- Packing plate between a drone motor's spacer block and the aluminium pan that carries it.
- Datum: motor axis, x towards the arm's tip.
- Pan: 47 mm wide, flat from x -37 to 46, with two ears at the tip and a recess between them from x 38. Behind x -37 a tube saddle rises above the flat.
- Spacer block: 44 x 44 mm, centred.
- Screws: four M4 on a 42 mm circle, at 45° to x; two M3 at x 42, y ±19.5. The M3 screws join the pans of an upper and a lower motor at their ears. Their heads bear on the upper motor's plate; they end short of the lower motor's plate, whose M3 holes stay empty.
- A 22 mm bore runs through the whole stack.
- The M4 screws are 20 mm long. They pass a 3 mm pan floor, this plate and a 9 mm block, and need at least 5.5 mm of thread in the motor.
- Load: 88 N of thrust and 4 N·m, with vibration.
- 240 a year.

Squeezed between block and pan, and at the ears under the M3 heads, the plate sees mostly pressure, so phenolic laminate is enough. At 0.6 N·m an M3 screw pulls about 1 kN, and its 5.7 mm head presses on 16 mm² round the hole with some 60 MPa; the laminate bears over 200 MPa flatwise. It is routed from sheet, with no tool to pay for.

The screw stack allows 20 - 3 - 9 - 5.5 = 2.5 mm. I take 2 mm, which leaves 6 mm of thread in the motor.

The outline follows the pan and its two ears with a 0.5 mm lip at the sides and tip. At the back it stops at x -36, 1 mm short of the saddle. The M4 holes are 4.5 mm and the M3 holes 3.4 mm, plain clearance, since the screws thread into the metal beyond.

The part in CadQuery (millimetres):

```python
"""Mount plate."""

from math import cos, radians, sin
import cadquery as cq

M3_CLEAR = 3.4
M4_CLEAR = 4.5
MOUNT_NOSE = 46
MOUNT_W = 47
NOSE_R = 4
NOSE_RECESS, NOSE_RECESS_R = 38, 4.2            # between the two ears, whose screws stand just outside the motors' rims
COVER_T, COVER_LIP, COVER_BACK = 2, 0.5, -36
MOUNT_BORE = 22                                 # through spacer block, plate and pan floor
MOTOR_PCD = 42
SIGNS = (-1, 1)


def polar(r, angle, across=0):
    """The point r out along angle, and across to the left of that line."""
    a = radians(angle)
    return r * cos(a) - across * sin(a), r * sin(a) + across * cos(a)


def four(radius):
    return [polar(radius, 45 + 90 * k) for k in range(4)]


NOSE_HOLES = [(MOUNT_NOSE - NOSE_R, s * (MOUNT_W / 2 - NOSE_R)) for s in SIGNS]
MOTOR_HOLES = four(MOTOR_PCD / 2)


def mount_plan(back, lip=0):
    """The outline of pan and plate, with two ears at the nose and the motor's holes; lip is how far the plate stands out past the pan."""
    recess = (
        cq.Workplane("XY")
        .box(30, MOUNT_W - 4 * NOSE_R - 2 * lip, COVER_T, centered=(False, True, False))
        .edges("|Z").fillet(NOSE_RECESS_R - lip)
        .translate((NOSE_RECESS + lip, 0, 0))
    )
    return (
        cq.Workplane("XY")
        .box(MOUNT_NOSE + lip - back, MOUNT_W + 2 * lip, COVER_T, centered=(False, True, False))
        .translate((back, 0, 0))
        .cut(recess)
        .edges("|Z and >X").fillet(NOSE_R + lip - 0.5)
        .faces(">Z").workplane(origin=(0, 0, 0))
        .hole(MOUNT_BORE)
        .pushPoints(MOTOR_HOLES).hole(M4_CLEAR)
    )


result = (
    mount_plan(COVER_BACK, COVER_LIP)
    .edges("|Z and <X").fillet(3)
    .faces(">Z").workplane(origin=(0, 0, 0))
    .pushPoints(NOSE_HOLES).hole(M3_CLEAR)
)
```
